- The largest ring of a rover wheel's open cage. It carries a strip of tread and can meet a stone alone.
- Wheel radius over the tread: 150 mm. The tread is toothed belting, 4 mm thick and 7 mm wide, glued on.
- Three aluminium ribs, 5 mm thick and 120° apart, hold it from inside. They are welded to it and may reach out to a radius of 142.5 mm.
- Neighbouring rings stand 18 mm to either side, centre to centre.
- Load: the wheel's 122 N, together with a peak drive of 18 Nm, or 120 N along the rim, anywhere between two ribs.
- Sand and stones, dry.
- Eight a year, with no special tooling.

Eight rings a year don't pay for a die, and cutting them from plate would waste most of it. So flat bar is rolled to a ring and butt-welded.

Taking the 4 mm belt off the wheel's radius leaves 146 mm outside. The bar is 7 mm wide, like the belt, and 6 mm thick, which gives an inside radius of 140 mm. The ribs can then grip its flanks for 2.5 mm and stay below the tread.

The ring is an arch between ribs, and bends most where it meets them, which is also where it is welded. Welding hardened 6061 would leave it soft there. The bar is therefore rolled in the T4 temper, and the finished cage is aged to T6 as a whole. Stress at a rib, with one ring alone on a stone, is estimated at 137 MPa against about 170 allowed, and is still to be tested.

The part in CadQuery (millimetres):

```python
"""Hoop A."""

import math
import cadquery as cq

WHEEL_R = 150
HOOP_W, HOOP_T, HOOP_PITCH = 7, 6, 18
HOOP_R = {letter: round(math.sqrt(WHEEL_R**2 - (k * HOOP_PITCH) ** 2)) for k, letter in enumerate("ABCDEFG")}  # over the tread
TREAD_T = 4

letter = "A"

result = (
    cq.Workplane("XY")
    .workplane(offset=-HOOP_W / 2)
    .circle(HOOP_R[letter] - TREAD_T)
    .circle(HOOP_R[letter] - TREAD_T - HOOP_T)
    .extrude(HOOP_W)
)
```
